- Three loose metal C-seals have to be laid under a valve flange in one go, on faces that may be vertical. This part carries them and stays clamped in the joint.
- Seals: 7.2 outside, 4.6 inside, 1.6 high, with a groove 0.9 deep, open to the outside at mid-height. They sit in line at 7.75 mm pitch, the middle one at the flange's centre.
- Above and below, each seal lies in a counterbore 7.4 across and 0.6 deep. Tightened, it must be crushed to 1.3 mm.
- The flange is 38.2 square, with M5 screws on a 30.2 square.
- Seals are pushed in by hand in a clean room and must not fall out or be scratched on their sealing faces.
- It lies outside the seals, so no process gas reaches it. Up to 200 °C.
- 1,000 a year.

Thickness comes first, because this part sets the gap between the flanges. The counterbores give 0.6 + 0.6, and the seals are to end at 1.3, which leaves 0.1 mm. It is laser cut from hard-rolled 316 shim, flat, with no bends.

Each seal sits in a 7.3 mm opening between two tabs. The tab ends lie on a 6.0 mm circle, so they reach 0.6 mm into the seal's groove and never touch its sealing faces. A 6.6 mm circle would not keep a seal from falling out: the groove is 0.9 deep, so the seal could slide 0.6 onto one tab, and its far rim would then clear the other tab by 0.3. On the 6.0 circle it can slide only 0.3, which leaves at least 0.3 of grip on either side.

Slits of 0.5 make each tab 3 wide and about 10.5 long. When a seal is pushed in, one tab goes into the groove first, and the other bends by up to 2.3 mm to let the rim past: 3 × 193,000 × 0.1 × 2.3 / (2 × 10.5²) = 600 MPa. Soft 316 yields at about 205 and would stay bent, hence the hard-rolled shim, which must be ordered with a yield of at least 700.

Between neighbouring openings only 0.45 mm would remain, so that strip is cut away. The outline follows the flange, and 5.6 mm holes let the four screws locate it.

CAD program (CadQuery, mm):

```python
"""Retainer. Hard-rolled shim; two slit tabs at each port spring into the seal's groove and carry it."""

import cadquery as cq

PLAY = 0.1
FLANGE = 38.2
FLANGE_CORNER = 0.5
BOLT_SQUARE, BOLT_HOLE = 30.2, 5.6
PORT_OFFSET = 7.75
SIDES = (0, 1, -1)
PORTS = [(side * PORT_OFFSET, 0) for side in SIDES]
RETAINER_T = 0.1
SEAL_D = 7.2
TAB_GRIP, TAB_W, TAB_SPAN, SLIT = 6.0, 3, 27, 0.5


def flange_plate(thick):
    return (
        cq.Workplane("XY")
        .box(FLANGE, FLANGE, thick, centered=(True, True, False))
        .edges("|Z")
        .chamfer(FLANGE_CORNER)
        .faces(">Z")
        .workplane(origin=(0, 0, 0))
        .rarray(BOLT_SQUARE, BOLT_SQUARE, 2, 2)
        .hole(BOLT_HOLE)
    )


window = (
    cq.Sketch()
    .push(PORTS)
    .circle((SEAL_D + PLAY) / 2)
    .rect(TAB_W + 2 * SLIT, TAB_SPAN)
    .rect(TAB_W, TAB_SPAN, mode="s")
    .circle(TAB_GRIP / 2)
    .reset()
    .rect(2 * PORT_OFFSET, TAB_W)
    .clean()
)

retainer = flange_plate(RETAINER_T).cut(
    cq.Workplane("XY").placeSketch(window).extrude(RETAINER_T)
)

result = retainer
```
